- Shuts the upper end of a hollow mast on an outdoor robot, so that rain and insects stay out.
- The mast is a box section, 34 by 24 mm inside with 1 mm corner radii, sloping at 36° above the horizontal.
- A steel sleeve, 10 mm in diameter, crosses the mast from one short wall to the other, in the middle of the 24 mm. Its axis lies 10 mm below the mast's end, so 5 mm of depth is free above it.
- Two network cables, 4 mm thick, come out of this end. They lie 12 mm apart, evenly about the middle of the 34 mm width, with their centres 3 mm from one long wall. The plug must go in and out with them in place, with sensors or connectors on their ends.
- A bead of silicone may be used.
- No load but the cables' own movement; sun and frost.
- 20 a year.

The cables stay where they are, so a plug with closed holes could not be threaded on. Two slots open to one long edge let it slip over them from the side.

Each slot is 5 mm wide and 6 deep with a rounded end, which leaves 0.5 mm on either side of a 4 mm cable for silicone. Seven millimetres of rubber stay between the slots.

The outline is 33.9 by 23.9 mm with 1 mm corners, so it slides in with 0.05 mm a side, and the silicone does the sealing. At 4 mm thick the plug is stiff enough to stay square in the mast while the bead sets. Flush with the mast's end, it clears the sleeve by 1 mm.

The plug is silicone rubber, which stands sun, ozone and frost, and gives when the cables move. EPDM stands the same weather, but silicone sealant holds poorly on it: the bead can peel off and let rain in. To silicone rubber it bonds. The shape is flat, so it is laser cut from 4 mm sheet and needs no mould. The laser leaves white dust on the cut edges, which is wiped off with alcohol before the bead goes on.

The part in FreeCAD (millimetres):

```python
"""Mast plug."""

import FreeCAD as App
import Part
from FreeCAD import Vector

BOND = 0.05
MAST = (40, 30, 3)

PLUG_T, MAST_LEADS = 4, (-6, 6)  # the plug is silicone rubber sheet: the bead bonds to it, but peels off EPDM


def window(x0, x1, y0, y1, r):
    """A block as thick as the plug, with its upright edges rounded."""
    block = Part.makeBox(x1 - x0, y1 - y0, PLUG_T, Vector(x0, y0, 0))
    upright = [e for e in block.Edges if e.BoundBox.ZLength > PLUG_T / 2]
    return block.makeFillet(r, upright)


def mast_plug():
    """Bedded in silicone over the two leads"""
    x, y = [side / 2 - MAST[2] - BOND for side in MAST[:2]]
    plug = window(-x, x, -y, y, 1)
    for u in MAST_LEADS:
        plug = plug.cut(window(u - 2.5, u + 2.5, -2 * y, 6 - y, 2.4))
    return plug


result = mast_plug()
Part.show(result)
```
